Beside a serving robot's tray hangs a touch box, 76 mm square, which guests press to send the robot home. This part holds the box under the tray's aluminium base. Taking the middle of the box's upright back face as datum, the base's underside lies 42 mm above and its edge 2 mm outward; the tray's support posts begin 46 mm inward. The box has two M3 threads, 22 mm above and below the datum, and in its middle an 8 mm cable boss, 4 mm long, with a plug that needs a 12 mm hole. Guests push inward with up to 50 N, drinks are spilled over it, and the maker needs 600 a year.

An upright face for the box and a level one for the tray make an angle, so one bend in 2 mm sheet is enough. I use 5052 aluminium because it bends well and can be welded to the aluminium base. That saves screws in the base under the tray.

A push on the middle of the box acts 41 mm below the level leg. Across a width of 64 mm the stress is 50 x 41 / (64 x 2²/6) = 48 MPa. At the box's lower edge it nearly doubles, to about 90 MPa. The sheet itself bears that, but the weld's heat lowers the yield beside it to about the same value, so this push is to be tested.

The upright leg ends 34 mm below the datum and is 64 mm wide, so the 76 mm box hides it at the sides and below. The level leg reaches 28 mm inward, which gives length for the weld and stays 18 mm clear of the posts.

A 24 mm hole in the middle passes boss and plug with room to turn the cable. It still leaves 8 mm of metal to each 3.4 mm screw hole. The edges are tumbled before coating.

CAD program (build123d, mm):

```python
"""Box bracket."""

from build123d import *

LEAD_HOLE = 12
FRAME_T = 2
TRAY_BASE_Z = 901
BOX_Z = 859
BOX_SCREWS, BOX_BRACKET_W = 44, 64
BOX_BRACKET = ((-28, TRAY_BASE_Z - BOX_Z - FRAME_T / 2), (-FRAME_T / 2, TRAY_BASE_Z - BOX_Z - FRAME_T / 2), (-FRAME_T / 2, -34))
CLEAR = {3: 3.4, 4: 4.5, 5: 5.5, 6: 6.6, 8: 9}  # ISO 273, medium


def bore(spots, d):
    """Holes along the z of each spot (here turned to the part's x), right through the piece being built."""
    with Locations(*spots):
        Cylinder(d / 2, 3000, mode=Mode.SUBTRACT)


def bent_section(path, t, radius=None):
    """The edge view of bent sheet along a middle line of (x, z) corners; the inside radius is one thickness unless given."""
    ways = [(Vector(b) - Vector(a)).normalized() for a, b in zip(path, path[1:])]
    lefts = [Vector(-way.Y, way.X) * (t / 2) for way in ways]
    shifts = [lefts[0], *(a + b for a, b in zip(lefts, lefts[1:])), lefts[-1]]
    left, right = ([Vector(p) + shift * side for p, shift in zip(path, shifts)] for side in (1, -1))
    with BuildSketch(Plane.XZ) as sketch:
        with BuildLine():
            Polyline(*left, *right[::-1], close=True)
        make_face()
        for k in range(1, len(path) - 1):
            inside, outside = (left[k], right[k]) if ways[k - 1].cross(ways[k]).Z > 0 else (right[k], left[k])
            fillet(sketch.vertices().sort_by_distance(inside)[0], radius or t)
            fillet(sketch.vertices().sort_by_distance(outside)[0], (radius or t) + t)
    return sketch.sketch


def facing(origin, way):
    return Location(Plane(origin, z_dir=way))


with BuildPart() as bracket:
    extrude(bent_section(BOX_BRACKET, FRAME_T), BOX_BRACKET_W / 2, both=True)
    bore([facing((0, 0, end * BOX_SCREWS / 2), (1, 0, 0)) for end in (1, -1)], CLEAR[3])
    bore([facing((0, 0, 0), (1, 0, 0))], 2 * LEAD_HOLE)

result = bracket.part
```
